Please design the main half of a robot arm's elbow. It is held on a roll joint's hub and holds the elbow motor. Origin: the roll joint's output face, z up its axis, x along the elbow axis, y to the rear.

- Hub: 48 mm across, gripped from z = 3.5 to 14; a 3 mm pin stands 3.5 mm out of its front at z = 9.
- Elbow motor: axis at y = -22.5, z = 78.5; case 63 mm across, slid in from +x. A 65 mm collar on it stops at x = 24.5. Its six M3 threads lie at x = 18, one of them at 50° from +y toward +z.
- Rear cap: meets this piece at y = 0, with M3 screws at x = ±28.3, z = 8.5 and x = ±17, z = 36.5.
- The next link swings round the motor: stay inside 72 mm diameter and x = ±27.5 there.
- The link below ends at z = -5.5. Within 65 mm diameter, the roll joint's case, stop screws and stop lug reach up to z = 2.5.
- A 3.6 mm lead runs from the hub to the motor's far end.

Either joint can put 37 N m into it. Quantity: 400 a year.

A neck that runs into a crosswise drum would waste most of a milled block, so this is an investment casting in A356 with a side core for the neck. Only the bore with its end step, the parting face and the hub seat are milled.

The drum is a ring without a seam, so the motor's seat doesn't depend on the cap. It is 69 mm across over a 63.1 mm bore: about 3 mm of wall, and 1.5 mm clear of the next link. It is 50 mm long, and the collar stops in a shallow step at its end. Three sunk M3 screws hold the case and leave the skin smooth.

The neck narrows from 75 mm at the hub to about 49 mm, which lets it pass between the swinging cheeks. Its half seat grips the hub with the cap, and the pin's hole keys it against turning. Four bosses have 8 mm of thread for the cap's screws. An 8 mm notch in the drum's far end lets the lead through before the motor goes in.

The model, in build123d:

```python
"""Elbow housing. J2 is the shoulder, J3 the roll joint and J4 the elbow. Here z runs from J2's axis, so the brief's origin, J3's output face, lies at z = 110.5."""

import math
from bisect import bisect
from collections import namedtuple
from functools import cache
from itertools import accumulate
from types import SimpleNamespace as Sizes
from build123d import *

SLIDE = 0.1  # clearance of a lid in its case, or of a case in a closed seat, on the diameter
SLIT = 0.2  # between the halves of a clamp
LEAD = 0.3
PITCH = {2: 0.4, 2.5: 0.45, 3: 0.5, 4: 0.7}
CLEAR = {2: 2.4, 2.5: 2.9, 3: 3.4, 4: 4.5, 6: 8}
SUNK_HEAD = {2: 4.48, 2.5: 5.6, 3: 6.72, 4: 8.96}
COUNTERBORE = {2: 4.3, 2.5: 5, 3: 6, 4: 8}
DOWEL = 3
CARRIER = 10
END_PLAY, SHIM = 0.15, 0.2  # beside each planet, and the spring-steel disc that keeps it off the aluminium
LOCK = Sizes(pitch=0.5, over=1, wall=1.2, notch=3, notch_depth=0.6)  # the ring that clamps the stack in a one-piece case; over: its thread above the ring gear's seat
ROTOR_BEARING = Sizes(name="6701", bore=12, outside=18, width=4, grams=3)
SHIELD_LIP = 1
WAVE = 0.5
BOARD_ROOM = 1.5  # under the driver board
CASE_SCREW_DEPTH = 13  # the radial holes by which a link holds the case
BOARD_THICK = 1.2
GUIDE = Sizes(relief=0.3, bore=10, spigot=1, edge=0.5)  # the still bush over the tube's end, and its hollow for the output's magnet
FRAME_60 = dict(frame="60", flange=40, cross=51, collar=44, seal=48, bolts=15, bolt=4, pin=6, module=0.5, sun_pilot=8.8, sun_knurl=8.5, spider_d=42, stator=58, turns=2.2, shield=1.8,
                rear=48, ledge=51.5, case_end=57.3, length=59, lid_wall=1.5, skirt=53, board=52, board_screws=23, phases=21, phase_hole=4, hatch=34, lid_screw=2.5, lid_screws=range(0, 360, 60), lid_screw_at=2.4, case_screw=3,
                idler=Sizes(name="6705", bore=25, outside=32, width=4, grams=7), stub_bore=21, cross_grams=27, liner=5.5,
                window=20, rim_socket=22.5, out_angle=30)  # the first socket's mouth lies at the board's rim, behind the window; the second faces the axis from that angle


def actuator(name, d, stack, sun, planet, shift, face, ring_d, rated, peak, grams, fast_face=None, split=False, **more):
    """One size of actuator: an inner-rotor motor and two planetary stages of like teeth in one ring gear. rated, peak: the motor's torque in N m; shift: modules added to the sun and taken off planet and ring;
    fast_face: of the first stage, where it is the narrower; split: a case in two pieces."""
    a = Sizes(name=name, d=d, stack=stack, sun=sun, planet=planet, ring=sun + 2 * planet, shift=shift, face=face, ring_d=ring_d, torques=(rated, peak), grams=grams, split=split, **more)
    a.stage = 1 + a.ring / sun
    a.ratio = a.stage**2
    a.rated, a.peak = (round(t * a.ratio * GEAR_EFFICIENCY, 1) for t in a.torques)
    a.orbit = a.module * (sun + planet) / 2
    a.sun_tip, a.planet_tip = a.module * (sun + 2 + 2 * shift), a.module * (planet + 2 - 2 * shift)
    a.faces = {"slow": face, "fast": fast_face or face}
    a.rollers = {"slow": CARRIER + face, "fast": a.spider + a.faces["fast"]}  # each is pressed flush with its carrier's front
    a.slow = CARRIER + SHIM + END_PLAY  # front of the slow planets
    a.mid = a.slow + face + END_PLAY  # front of the floating carrier
    a.fast = a.mid + a.spider + END_PLAY  # front of the fast planets
    a.wall = a.fast + a.faces["fast"] + END_PLAY + SHIM  # front of the front shield
    a.lock = a.wall + a.shield  # its back
    a.core = (a.lock + a.rear - stack) / 2  # front of the stator's stack
    a.front_bearing = a.wall + SHIELD_LIP
    a.rear_bearing = a.rear - ROTOR_BEARING.width - WAVE  # the wave washer lies behind it
    a.spigot = a.stator + 1  # the bore that takes rear shield and lid
    a.thread = ring_d + LOCK.over
    a.shield_bore = ring_d if split else a.thread - LOCK.pitch  # the ring gear passes through it
    a.lid_screw_depth = a.ledge + a.lid_screw_at
    a.floor = a.ledge - BOARD_ROOM  # of the rear shield, and the end of the rotor shaft
    a.tube = a.ledge + BOARD_THICK - GUIDE.relief  # the turning tube ends inside the board's bore
    return a


GEAR_EFFICIENCY = 0.92
MEDIUM = actuator("6014", 63, stack=14, gap=40, yoke=33, coils=52, sun=19, planet=41, shift=0.6, face=5, spider=4, ring_d=54, rated=0.42, peak=1, grams=(148, 36), **FRAME_60)  # 39.9 : 1
CASE_COLLAR = Sizes(d=65, front=4, depth=6.5)  # the shoulder on which a 6014 unit stops
UPPER_ARM, ELBOW_FORWARD = 189, 22.5  # J2 to J4, along the arm and across it
J3_FACE = 110.5
J4_FACE = 31
J4_CLOCK = 20
WAY = 8  # width of the harness's ways in the castings
WALL = 2.2
STOCK = 0.6  # left on the castings' parting faces and seats
HUB = Sizes(d=48, bore=39, floor=5, length=14, pin_at=9, hole=18)  # the lead's plug passes the hole
NECK_ROWS = [(107, 37.5, 37.5, 2), (116, 36.5, 36, 2), (130, 31.5, 30.5, 2), (143, 26.5, 26.5, 2.1), (154, 24.7, 32, 2.6), (164, 24.6, 44, 3.6), (175, 24.6, 52, 4), (185, 24.6, 53, 4)]
NECK_CAP_ROWS = [(107, 37.5, 37.5, 2), (116, 36.5, 37.3, 2.3), (130, 31.5, 37, 2.9), (143, 26.5, 37, 3.9), (154, 24.7, 36.5, 5), (164, 24.6, 35.5, 5), (174, 24.6, 31, 5), (181, 24.6, 22, 5), (185, 24.6, 12, 5)]
POST, POST_SEAT = 9, 6  # the bosses of the cross screws, and the metal under their heads
NECK = Sizes(notch=4.5, tooth=42, drum=69, half=25, cradle=(114, 124.5), posts=[(28.3, 119), (17, 147)], slit_end=138, way=-7, front_notch=-21)
X = Vector(1, 0, 0)
Y = Vector(0, 1, 0)
Bore = namedtuple("Bore", "kind at along d depth thread sink", defaults=(0, 0))  # kind: drill, flat (a counterbore), ream or tap


def polar(r, angle, z=0):
    return Vector(r * math.cos(math.radians(angle)), r * math.sin(math.radians(angle)), z)


def tapped(at, along, m, thread, through=False):
    """A tapped hole; a blind one is drilled two pitches deeper than its thread."""
    return Bore("tap", Vector(at), Vector(along), m, thread + (1 if through else 2 * PITCH[m]), thread + through)


def plain(at, along, d, depth, kind="drill", sink=0):
    return Bore(kind, Vector(at), Vector(along), d, depth, 0, sink)


def sunk_screw(at, along, m, depth):
    return plain(at, along, CLEAR[m], depth, sink=SUNK_HEAD[m] + 0.2)


def cutter(h):
    """What the tools take out of a hole."""
    r, core = h.d / 2, (h.d - PITCH[h.d] if h.kind == "tap" else h.d) / 2
    mouth = [(0, -0.6), (h.sink / 2, -0.6), (h.sink / 2, 0), (r, h.sink / 2 - r)] if h.sink else [(0, -0.6), (r, -0.6)]
    wall = [(r, h.thread), (core, h.thread), (core, h.depth)] if 0 < h.thread < h.depth else [(r, h.depth)]
    tip = (0, h.depth + (0 if h.kind == "flat" else 0.6 * core))
    outline = Face(Wire.make_polygon([(x, 0, z) for x, z in (*mouth, *wall, tip)]))
    return Solid.revolve(outline, 360, Axis.Z).moved(Plane(h.at, z_dir=h.along).location)


def drill(holes):
    for kind in ("flat", "drill", "ream", "tap"):
        if some := [cutter(h) for h in holes if h.kind == kind]:
            add(some, mode=Mode.SUBTRACT)


def rod(d, start, end):
    start, end = Vector(start), Vector(end)
    return Solid.make_cylinder(d / 2, (end - start).length, Plane(start, z_dir=end - start))


def brick(x0, x1, y0, y1, z0, z1):
    return Solid.make_box(abs(x1 - x0), abs(y1 - y0), abs(z1 - z0), Plane((min(x0, x1), min(y0, y1), min(z0, z1))))


def led_seat(d, floor, out, depth):
    """A round seat, from its floor out to a mouth with a lead-in."""
    r = d / 2
    outline = Face(Wire.make_polygon([(x, 0, z) for x, z in ((0, 0), (r, 0), (r, depth - LEAD), (r + LEAD + 0.3, depth + 0.3), (0, depth + 0.3))]))
    return Solid.revolve(outline, 360, Axis.Z).moved(Plane(Vector(floor), z_dir=out).location)


Casting = namedtuple("Casting", "outer open room")  # the skin, what is open beside it, and the room inside it


def arch(a, b, crest, n):
    """Half a section from a over the crest to b, left open along its chord."""
    turns = [k * math.pi / 400 for k in range(401)]
    fine = [(a + b) / 2 + (a - b) / 2 * math.copysign(abs(math.cos(t)) ** (2 / n), math.cos(t)) + crest * (math.sin(t) ** (2 / n) * (0 < k < 400)) for k, t in enumerate(turns)]
    run = [0, *accumulate((q - p).length for p, q in zip(fine, fine[1:]))]
    spots = [(bisect(run, s := run[-1] * k / 14) - 1, s) for k in range(1, 14)]
    points = [a, *(fine[i] + (fine[i + 1] - fine[i]) * ((s - run[i]) / (run[i + 1] - run[i])) for i, s in spots), b]
    return Edge.make_spline(points, [crest.normalized() * (way * run[-1] / 14) for way in (1, -1)], parameters=list(range(15)), scale=False)


def closed(edge):
    return Wire([edge, Edge.make_line(edge @ 1, edge @ 0)])


def even(rows, count=28):
    """Rows at even steps, on curves that pass through the given ones and never overshoot them."""
    steps = [math.dist(a[:-1], b[:-1]) for a, b in zip(rows, rows[1:])]
    rates = [[(v - u) / h for u, v in zip(a, b)] for a, b, h in zip(rows, rows[1:], steps)]
    slopes = [rates[0], *([2 * p * q / (p + q) if p * q > 0 else 0 for p, q in zip(a, b)] for a, b in zip(rates, rates[1:])), rates[-1]]
    out = []
    for i in range(count):
        s, k = i * sum(steps) / (count - 1), 0
        while k < len(steps) - 1 and s > steps[k]:
            s, k = s - steps[k], k + 1
        t, h = s / steps[k], steps[k]
        out.append([(1 + 2 * t) * (1 - t) ** 2 * a + t * (1 - t) ** 2 * h * p + t * t * (3 - 2 * t) * b + t * t * (t - 1) * h * q for a, b, p, q in zip(rows[k], rows[k + 1], slopes[k], slopes[k + 1])])
    return out


def neck_body(rows, side, wall=0):
    """The elbow's neck in front of its seam (side -1) or behind it."""
    past, first = STOCK + bool(wall), rows[0]
    rows = [(first[0] - bool(wall), *first[1:]), *rows[1:]]
    return Solid.make_loft([closed(arch(Vector(wall - w, -side * past, z), Vector(w - wall, -side * past, z), Y * (side * (depth - wall + past)), n)) for z, w, depth, n in even(rows)])


def barrel(d, x0, x1, y=0, z=0):
    return rod(d, (x0, y, z), (x1, y, z))


def shaft(d, z0, z1, y=0):
    return rod(d, (0, y, z0), (0, y, z1))


def post(d, y0, y1, x, z):
    return rod(d, (x, y0, z), (x, y1, z))


def whole(shape):
    """The largest solid that a cut leaves."""
    return max(shape.solids(), key=lambda s: s.volume)


def cross_screw(at, along, near):
    """The holes of an M3 screw that joins two halves: tapped in the near one, counterbored in the other. along: the way the screw points."""
    at, along = Vector(at), Vector(along)
    if near:
        return [tapped(at, along, 3, 8)]
    return [plain(at - along * 50, along, COUNTERBORE[3], 50 - POST_SEAT, "flat"), plain(at, -along, CLEAR[3], POST_SEAT + 1)]


def on_cheek(p, x):
    """A point of an output face's pattern, on a cheek."""
    return Vector(x, p.X, p.Y)


def hub_pin_hole(face):
    return plain((0, -HUB.d / 2, face + HUB.pin_at), -Y, DOWEL + 0.05, 4.5, "ream")


def elbow_drum(d=NECK.drum, half=NECK.half):
    return barrel(d, -half, half, -ELBOW_FORWARD, UPPER_ARM)


def neck_posts():
    return [(way * x, z) for x, z in NECK.posts for way in (1, -1)]


@cache
def elbow_casting(side):
    rows, foot = NECK_ROWS if side < 0 else NECK_CAP_ROWS, NECK_ROWS[0][0]
    with BuildPart() as outer:
        add(neck_body(rows, side))
        add([brick(way * NECK.tooth / 2, way * 50, -50, 50, foot - 1, foot + NECK.notch) for way in (1, -1)], mode=Mode.SUBTRACT)
        if side < 0:
            add(elbow_drum())
    with BuildPart() as room:
        if side < 0:
            add(neck_body([*rows[:4], (*rows[4][:2], rows[3][2], 2.4), (*rows[-2][:2], rows[3][2], 3)], side, WALL + 0.3))
            add([elbow_drum(half=40), brick(-40, 40, -60, -ELBOW_FORWARD, UPPER_ARM - NECK.drum / 2 + 0.2, 200)], mode=Mode.SUBTRACT)
        else:
            add(neck_body([*rows[:-3], *((z - 2, w, depth, n) for z, w, depth, n in rows[-3:-1])], side, WALL))
        add([shaft(100, *NECK.cradle).cut(shaft(HUB.d - 2 * STOCK, *NECK.cradle)), *[post(POST - 1, -60, 60, x, z) for x, z in neck_posts()]], mode=Mode.SUBTRACT)
    return Casting(outer.part, [elbow_drum(MEDIUM.d - 2 * STOCK, 40), *drum_notches()] if side < 0 else [elbow_drum(NECK.drum + 0.6, 40)], room.part)


def drum_screws_j4():
    return [(on_cheek(polar(NECK.drum / 2, t), J4_FACE - CASE_SCREW_DEPTH) + Vector(0, -ELBOW_FORWARD, UPPER_ARM), on_cheek(polar(1, t), 0)) for t in (J4_CLOCK - 30, J4_CLOCK + 30, J4_CLOCK + 90)]


def elbow_holes(side):
    holes = [h for x, z in neck_posts() for h in cross_screw((x, 0, z), -Y, side < 0)]
    if side < 0:
        holes += [hub_pin_hole(J3_FACE), *(sunk_screw(p, -out, 3, 4) for p, out in drum_screws_j4())]
    return holes


def drum_notches():
    """In the far end of the drum: the harness's way from the neck, and the notch at the front."""
    at = Pos(0, -ELBOW_FORWARD, UPPER_ARM)
    return [at * brick(-30, NECK.way, -WAY / 2, WAY / 2, -20, -NECK.drum / 2 - 2.7).rotate(Axis.X, J4_CLOCK), at * brick(-30, NECK.front_notch, -45, -20, -9, 9).rotate(Axis.X, 15)]


def elbow_parting(side):
    """The stock on the neck's parting face, which on the housing runs out into the drum."""
    end = UPPER_ARM - math.sqrt((NECK.drum / 2) ** 2 - (ELBOW_FORWARD + STOCK) ** 2) + 0.1 if side < 0 else UPPER_ARM
    return brick(-46, 46, 0, -side * 15, NECK_ROWS[0][0] - 9, end)


def elbow_slit():
    """The cap bears on the hub and at its far posts, so that the near screws squeeze the hub."""
    return brick(-46, 46, 0, SLIT, NECK_ROWS[0][0] - 9, NECK.slit_end)


def elbow_shoulder():
    """J4's collar stops in it."""
    return barrel(CASE_COLLAR.d + 0.6, J4_FACE - CASE_COLLAR.depth, 40, -ELBOW_FORWARD, UPPER_ARM)


side = -1

outer, opening, room = elbow_casting(side)
with BuildPart() as half:
    add(outer)
    for cut in (*opening, room):
        add(cut, mode=Mode.SUBTRACT)
    add([elbow_parting(side), shaft(HUB.d, NECK.cradle[0] - 0.5, NECK.cradle[1] + 0.5)], mode=Mode.SUBTRACT)
    add([elbow_drum(MEDIUM.d + SLIDE, 40), elbow_shoulder(), led_seat(MEDIUM.d + SLIDE, (0, -ELBOW_FORWARD, UPPER_ARM), X, J4_FACE - CASE_COLLAR.depth)] if side < 0 else elbow_slit(), mode=Mode.SUBTRACT)
    drill(elbow_holes(side))

result = whole(half.part)
```
